- Joins the two legs of a floor-standing frame and carries, at its middle, the spindle of a turning drum.
- Datum: middle of the beam's underside, which lies on the soles of the feet; x runs from leg to leg.
- Legs: powder-coated steel channels, 280 wide over their flanges and 45 deep, open toward the middle, web outer faces at x = ±647, lower ends 15 up. M10 bolts cross their flanges at x = ±622, 33 and 123 up.
- Spindle plate: 260 square, on top, four M10 bolts at x and y = ±100.
- A disc 1,170 across turns overhead with its underside 72 up. Stud ends hang down to 63 at radii 400 and 555.
- Load: 4.4 kN down at the middle.
- Indoors, dry; 12 a year.

The disc leaves 72 mm of height over a span of 1,244 mm between bolts, so I use a wide channel with its flanges up. It is laser-cut from 4.76 mm S235, folded and powder coated.

In the middle the flanges stand 66 mm high, 6 under the disc. From x = 355 outward they drop to 52, which keeps 11 mm under the stud ends. The load gives 1.37 kN m at the middle and about 115 N/mm² at the flange edge, half of yield.

Beyond the disc the flanges rise into ears 140 mm high, so both leg bolts on each side get metal. The flanges are 281.5 apart inside. The 1.5 mm over the leg's width covers the powder and the bend errors of both channels, and shims at the bolts take up what is left.

CAD program (OpenSCAD, mm):

```openscad
// Cross beam. Its origin is the middle of its underside; the heights in the constants count from the floor, BEAM_Z below that.

$fn = 96;

CLEAR_10 = 11;
HEAVY_T = 4.76;
LEG_X = 647;
LEG_W = 280;
LEG_DEPTH = 45;
NEST_PLAY = 1.5;  // of a leg in the beam: 0.3 for the powder and 0.5 for each channel's bends
NEST_W = LEG_W + NEST_PLAY;
LEG_BOLT_X = 622;
BEAM_BOLT_Z = [88, 178];
TOE_Z0 = 50;
BEAM_X = 640;
BEAM_Z = TOE_Z0 + HEAVY_T;
BEAM_EDGE = [[320, 121], [355, 107]];  // its flanges stay 6 under the turning disc, and further out under the disc's studs
EAR_X = 574;
EAR_KNEE = 163;
EAR_TOP = 195;
BASE_BOLT = 100;

t = HEAVY_T;
r = HEAVY_T;  // inside the bends
half = NEST_W / 2 - HEAVY_T;
eps = 0.01;

// The space between the flanges' inner or outer faces, with its lower corners rounded.
module trough(radius, top) {
    hull() {
        for (side = [-1, 1])
            translate([side * half, t + r]) circle(radius);
        translate([-half - radius, t + r])
            square([2 * (half + radius), top - t - r]);
    }
}

// A base with a flange along each side, seen along the beam.
module channel() {
    top = EAR_TOP - BEAM_Z + 1;
    difference() {
        trough(r + t, top);
        trough(r, top + 1);
    }
}

// The beam's outline and the leg bolts' holes, seen from the side.
module leaf() {
    ear = [
        each BEAM_EDGE,
        [EAR_X, BEAM_EDGE[1].y],
        [EAR_X, EAR_KNEE],
        [LEG_X - LEG_DEPTH, EAR_TOP],
        [BEAM_X, EAR_TOP],
        [BEAM_X, BEAM_Z - 1]
    ];
    translate([0, -BEAM_Z])
        difference() {
            polygon([
                each ear,
                for (i = [len(ear) - 1 : -1 : 0]) [-ear[i].x, ear[i].y]
            ]);
            for (side = [-1, 1], z = BEAM_BOLT_Z)
                translate([side * LEG_BOLT_X, z]) circle(d = CLEAR_10);
        }
}

difference() {
    intersection() {
        rotate([90, 0, 90])
            linear_extrude(2 * BEAM_X + 2, center = true) channel();
        rotate([90, 0, 0])
            linear_extrude(NEST_W + 4 * t, center = true) leaf();
    }
    for (x = [-BASE_BOLT, BASE_BOLT], y = [-BASE_BOLT, BASE_BOLT])
        translate([x, y, -eps]) cylinder(d = CLEAR_10, h = t + 2 * eps);
}
```
